Design the housing that holds a ball screw's thrust bearings, a pair 28 mm in outer diameter and 16 wide, whose width may be up to 0.5 under size. From the screw's axis and the housing's face toward the nut, it stands in a slot 62 wide and 1 deep whose floor lies 31 below, with M5 clearance holes at ±18 and a 5 mm dowel in the middle, all 9.7 back from that face; a cap with four M3 screws on a 27 mm square closes the other side and must always clamp the outer rings. The carriage passes overhead, its underside 33 above the axis and its ball blocks 56 apart from 14.5 above the axis upward. Thrust peaks at 671 N in both directions; yearly need 300.

The cap has to press on the rings, never on the housing. The bore is therefore only 15.4 mm deep: the pair stands 0.6 mm proud, and still 0.1 when it is 0.5 under width. A 4 mm shoulder with a 23 mm hole backs the outer ring.

The foot fills the 62 mm slot with 0.03 mm to spare on each side. At that width the block would hit the passing ball blocks, so its sides lean in, from 12 mm below the axis up to a top 46 mm wide. The top is 32 mm up, 1 mm under the carriage.

The foot's two lower edges have a 0.3 mm chamfer, which leaves 0.7 mm of flat flank in the slot to keep the block square. Rounded to 1 mm like the outline's other corners, they would use up the slot's whole depth, and the foot would fit only at the rim.

Thrust goes into the dowel: 671 N on 19.6 mm² is 34 MPa. The tilt, 671 × 31 = 20.8 N m, pulls on two M5 screws 9.7 mm from the edge, about 1,070 N each.

It is milled from 6061-T6 plate in two set-ups, with the bore, its shoulder and the cap's threads reached from one side.

CAD program (build123d, mm):

```python
"""Fixed block."""

import math
from functools import cache
from itertools import product as combinations_of
from types import SimpleNamespace
from build123d import *

RIGHT, LEFT, BACK, FRONT, UP, DOWN = (Vector(v) for v in ((1, 0, 0), (-1, 0, 0), (0, 1, 0), (0, -1, 0), (0, 0, 1), (0, 0, -1)))
PITCH = {3: 0.5, 4: 0.7, 5: 0.8, 6: 1, 8: 1.25, 12: 1.75}  # ISO metric coarse
CORE = {3: 2.5, 4: 3.3, 5: 4.2, 6: 5, 8: 6.8, 12: 10.2}
DOWEL_FIT = 0.02  # a dowel's hole is so much under on the pressed side, over on the other
END_FLOAT = 0.5
BEARING_NIP = 0.6  # the fixed pair, up to 0.5 under its width, stands proud of its block: the cap bears on the rings alone, its screws drawn evenly to 0.4 N m
LEAD_IN = 0.5
RUN_OUT = 3  # pitches of core hole under a blind thread
FOOT_CHAMFER = 0.3  # on the foot's lower edges, so that a flat flank stands in the slot, which is only 1 deep
TRAVEL, LIMIT_PAST = 300, 2  # a limit switch stands so far beyond each end of the travel
BED_H = 49
BED_FLOOR = 41
BLOCK_H = 24
LAND_H = 1
SCREW_Z = -10  # the screw's axis
SHOULDER_T, END_SHOULDER_T = 4, 3
LARGE = SimpleNamespace(
    prefix="", travel=TRAVEL, braking=12, squeeze=4, end_room=4, d=16, lead=16, slot=62, drop=BED_FLOOR + SCREW_Z, top=32, taper=8, bumper=None,
    foot_m=5, foot_y=18, foot_screw=16, foot_grip=BED_H - BED_FLOOR, bracket_run_out=1.5,
    bearing=(12, 17.1, 28, 16), end_bearing=(10, 15.1, 26, 8), cap=40, cap_hole=23, cap_screw=13.5, locknut=(19, 9), end_d=10, end_l=23,
    coupling=(32, 35), hub_l=12, disc_bore=15, clamp=(4, 10, 11.3, 3.5), coupling_x=-31, motor_x=-74, bracket_t=10,
    motor=(60, 67.5), pilot=50, motor_pcd=70, motor_m=5, motor_screw=16, motor_flange=7, shaft=(14, 30), motor_turn=0,  # 60 mm servo face
    sockets={"motor": -46.5, "encoder": -60.5},
    nut=(28, 35), flange=(48, 40, 10), nut_holes=(13.4, 13.4), nut_m=5, nut_screw=20,  # DIN 69051 nut, 45 long at this lead
    bracket=(54, 21, BLOCK_H - LAND_H - SCREW_Z), bracket_x=(6, 16), bracket_y=20)
SMALL = SimpleNamespace(
    prefix="Z ", travel=100, braking=2, squeeze=2, end_room=8, d=12, lead=5, slot=50, drop=27, top=20, taper=0, bumper=(20.5, -13.5),
    foot_m=4, foot_y=9, foot_screw=20, foot_grip=11.7, bracket_run_out=RUN_OUT,
    bearing=(8, 12.5, 22, 14), end_bearing=(6, 10.2, 19, 6), cap=32, cap_hole=17.5, cap_screw=11, locknut=(13, 6.5), end_d=6, end_l=17,
    coupling=(25, 25), hub_l=9, disc_bore=9, clamp=(3, 8, 8.3, 2.5), coupling_x=-26, motor_x=-61, bracket_t=10,
    motor=(40, 101.5), pilot=30, motor_pcd=46, motor_m=4, motor_screw=12, motor_flange=5, shaft=(8, 25), motor_turn=-90,  # 40 mm servo face
    sockets={"motor": -54.5, "brake": -70, "encoder": -85.5},
    nut=(24, 22), flange=(40, 30, 10), nut_holes=(13.9, 8), nut_m=4, nut_screw=20,  # 32 long at this lead
    bracket=(50, 17, 21), bracket_x=(6, 16), bracket_y=21)
for k in (LARGE, SMALL):
    k.overrun = LIMIT_PAST + k.braking
    k.nut_start = k.flange[2] + k.nut_m + k.squeeze + k.overrun
    k.fixed_t = k.bearing[3] + SHOULDER_T
    k.end_x = k.nut_start + k.travel + k.nut[1] + k.overrun + k.end_room
    k.end_t = END_SHOULDER_T + k.end_bearing[3] + 2 * END_FLOAT
    k.far_x = k.end_x + END_SHOULDER_T + END_FLOAT
    k.block_x = ((BEARING_NIP - k.fixed_t) / 2, k.end_x + k.end_t / 2, k.motor_x + k.bracket_t / 2)
    k.motor_hole = k.motor_pcd / 2 * math.cos(math.radians(45))


def grid(xs, ys, zs):
    """Every point that the given coordinates make."""
    return [Vector(p) for p in combinations_of(*(v if isinstance(v, (list, tuple)) else [v] for v in (xs, ys, zs)))]


def both(v, mid=0):
    return (mid - v, mid + v)


def facing(spots, way):
    return [Plane(origin=p, z_dir=way).location for p in spots]


def pins(spots, way, d, length, mode=Mode.ADD):
    with Locations(*facing(spots, way)):
        Cylinder(d / 2, length, align=(Align.CENTER, Align.CENTER, Align.MIN), mode=mode)


def drill(spots, way, d, depth):
    pins(spots, way, d, depth, Mode.SUBTRACT)


def tap(spots, way, m, depth, run_out=RUN_OUT):
    """A blind thread, and some pitches of core hole under it."""
    drill(spots, way, m, depth)
    drill(spots, way, CORE[m], depth + run_out * PITCH[m])


def seat(spots, way, d, depth, blind=False):
    """A reamed or bored hole with its lead-in; under a blind one, the drill goes 1 deeper."""
    drill(spots, way, d, depth)
    if blind:
        drill(spots, way, round(d - 0.2, 1), depth + 1)
    with Locations(*facing(spots, way)):
        Cone(d / 2 + LEAD_IN, d / 2, LEAD_IN, align=(Align.CENTER, Align.CENTER, Align.MIN), mode=Mode.SUBTRACT)


def across(axis, at):
    """A sketch plane square to an axis, on which points are (y, z), (x, z) or (x, y), and the way in which that axis runs from it."""
    return {"x": (Plane.YZ.offset(at), RIGHT), "y": (Plane.XZ.offset(-at), BACK), "z": (Plane.XY.offset(at), UP)}[axis]


def prism(axis, span, points, radius=0, mode=Mode.ADD, above=-math.inf):
    """An outline, extruded along an axis; a radius rounds its corners above the given height."""
    plane, way = across(axis, span[0])
    with BuildSketch(plane, mode=Mode.PRIVATE) as outline:
        Polygon(*points, align=None)
        if radius:
            fillet([v for v in outline.vertices() if v.Y > above], radius)
    extrude(outline.sketch, span[1] - span[0], dir=way, mode=mode)


def stand(k, span, taper=0, run_out=RUN_OUT):
    """The body of a block that stands in the bed's slot, screwed from below; a taper lets the ball blocks pass."""
    w = k.slot / 2 - 0.03
    half = [(w - FOOT_CHAMFER, -k.drop), (w, FOOT_CHAMFER - k.drop), *[(w, -12)] * bool(taper), (w - taper, k.top)]
    prism("x", span, half + [(-y, z) for y, z in reversed(half)], 1, above=1 - k.drop)
    tap(grid(sum(span) / 2, both(k.foot_y), -k.drop), UP, k.foot_m, k.foot_screw - k.foot_grip + 1.2, run_out)


def fixed_block(k):
    face = BEARING_NIP - k.fixed_t
    with BuildPart() as housing:
        stand(k, (face, 0), k.taper)
        seat(grid(face, 0, 0), RIGHT, k.bearing[2], k.bearing[3] - BEARING_NIP)
        drill(grid(0, 0, 0), LEFT, k.cap_hole, SHOULDER_T)
        tap(grid(face, both(k.cap_screw), both(k.cap_screw)), RIGHT, 3, 8)
        seat(grid(k.block_x[0], 0, -k.drop), UP, 5 + DOWEL_FIT, 7)  # its dowel takes the thrust
        if k.bumper:
            tap(grid(0, *k.bumper), LEFT, 4, 7.5)
    return housing.part


@cache
def make_fixed_block():
    return fixed_block(LARGE)


result = make_fixed_block()
```
